- Seals the far end of a soft arm's two air chambers and carries a passive swimming tail.
- Datum: centre of the arm's 9 mm end face, z outward.
- Chambers: two D-shaped openings of radius 2.5 mm, flats 0.9 mm either side of the axis, corners 0.4 mm, widening inward.
- Tail: soft silicone, 9 mm across, 100 mm long, with fins that must line up with the arm.
- At 1 bar the air pushes outward with about 1.1 N.
- The tail adds a water load of 0.014 N, at its far end at worst.
- Under water; nothing rigid in the arm.
- The workshop needs 40 a year.

With only 1.1 N to hold, a bonded cap is enough, and silicone of 40 Shore A bonds to both the arm and the tail. The disc is 9 mm across, flush with both, and 1 mm thick.

Two D-shaped plugs enter the chambers by 1.5 mm. They have 0.15 mm a side for wet silicone and narrow by another 0.1 mm as a lead-in. They centre the cap and add bonded area in shear.

On the outside stands a key with round ends, 4 × 2 mm and 2 mm high, with a 0.3 mm chamfer. A round pin would centre the tail but let it turn; this one also lines up its fins. The cap is injected through the key's end, which the tail covers.

The part in CadQuery (millimetres):

```python
"""Tip cap."""

import math
import cadquery as cq

BOND = 0.15  # room a side for wet silicone round the plugs
LEAD = 0.3  # chamfer on the key's end, as its lead-in
ACTIVE_L = 40
TIP_D = 9
ROOT_BORE, TIP_BORE = 10, 5  # across both chambers
LINER_T, THREAD_D = 0.75, 0.15
BORE_CORNER = 0.4
TIP_CAP_T, TIP_PLUG_L = 1, 1.5
PLUG_TAPER = 0.1  # the caps' plugs narrow this much a side, as their lead-in
KEY_W, KEY_T, KEY_L = 4, 2, 2  # pilots and clocks the tail


def between(at_root, at_tip, along):
    return at_root + (at_tip - at_root) * along / ACTIVE_L


def corner_of(radius, flat, corner):
    """Centre of a half-round's upper corner, and the point where that corner meets the round."""
    centre = cq.Vector(flat + corner, math.sqrt((radius - corner) ** 2 - (flat + corner) ** 2))
    return centre, centre * (radius / (radius - corner))


def half_round(radius, flat, corner):
    """A D with round corners; its flat stands off the middle by flat."""
    centre, meet = corner_of(radius, flat, corner)
    crest = centre + (cq.Vector(-1, 0) + meet.normalized()).normalized() * corner
    return (
        cq.Workplane("XY")
        .moveTo(meet.x, -meet.y)
        .threePointArc((radius, 0), (meet.x, meet.y))
        .threePointArc((crest.x, crest.y), (flat, centre.y))
        .lineTo(flat, -centre.y)
        .threePointArc((crest.x, -crest.y), (meet.x, -meet.y))
        .close()
        .val()
    )


def chamber_section(along, grown):
    """An arm's chamber, so far along from the arm's root, offset outward by grown; the plugs take a negative value."""
    return half_round(between(ROOT_BORE, TIP_BORE, along) / 2 + grown, LINER_T + THREAD_D - grown, BORE_CORNER + grown)


plug = cq.Workplane(
    obj=cq.Solid.makeLoft(
        [
            chamber_section(ACTIVE_L, -BOND),
            chamber_section(ACTIVE_L, -BOND - PLUG_TAPER).translate(cq.Vector(0, 0, -TIP_PLUG_L)),
        ]
    )
)

key = (
    cq.Workplane("XY", origin=(0, 0, TIP_CAP_T))
    .slot2D(KEY_W, KEY_T)
    .extrude(KEY_L)
    .faces(">Z")
    .edges()
    .chamfer(LEAD)
)

result = (
    cq.Workplane("XY")
    .circle(TIP_D / 2)
    .extrude(TIP_CAP_T)
    .union(plug)
    .union(plug.mirror("YZ"))
    .union(key)
)
```
